Two 10 mm plates carry the screw and the motor of a robot's lift, and must stand 26 mm above the steel base plate so that a belt can run beneath them. Each plate rests on three of these spacers, 720 a year in all. An M6 screw passes down through plate and spacer into the base. One plate has slots 6.6 mm wide and is slid by up to 2.5 mm either way on its spacers before it is clamped. The lift pushes or pulls with up to 2,200 N; assume that one spacer may take it all. The belt passes 16 mm from the nearest screw's axis.

The spacer works in compression between two flat faces, so it is a plain sleeve: 16 mm across, 26 mm long, with a 6.6 mm bore for the M6 screw. It is turned and drilled from 6061 bar, parted off and faced to length, since that length sets the plates' level.

The ring has 167 mm² of section. With the M6 screw tightened to 5 kN and all 2,200 N on one spacer, it sees 7,200 / 167 = 43 MPa, far below what the alloy bears. The diameter leaves 4.7 mm of land round the bore, so the slotted plate still has a seat on both sides of its slot wherever it is clamped. To the belt there remain 8 mm.

The model, in build123d:

```python
"""Lift spacer."""

from build123d import *

CLEARANCE = {3: 3.4, 4: 4.5, 5: 5.5, 6: 6.6, 8: 9}
COUNTERBORE = {3: 6.5, 4: 8, 5: 9.5, 6: 11}
BASE_T = 8
LIFT_PLATE_Z = 34
SPACER_D = 16
LOW = (Align.CENTER, Align.CENTER, Align.MIN)
HIGH = (Align.CENTER, Align.CENTER, Align.MAX)
CUT = Mode.SUBTRACT


def under(z, points=((0, 0),)):
    return [Pos(x, y, z) * Rot(180, 0, 0) for x, y in points]


def drill(places, d, depth):
    with Locations(*places):
        Cylinder(d / 2, depth, align=HIGH, mode=CUT)


def clear(places, m, depth, sunk=0):
    """Clearance holes, counterbored so deep if sunk."""
    drill(places, CLEARANCE[m], depth)
    if sunk:
        drill(places, COUNTERBORE[m], sunk)


with BuildPart() as spacer:
    Cylinder(SPACER_D / 2, LIFT_PLATE_Z - BASE_T, align=LOW)
    clear(under(0), 6, LIFT_PLATE_Z - BASE_T)

result = spacer.part
```
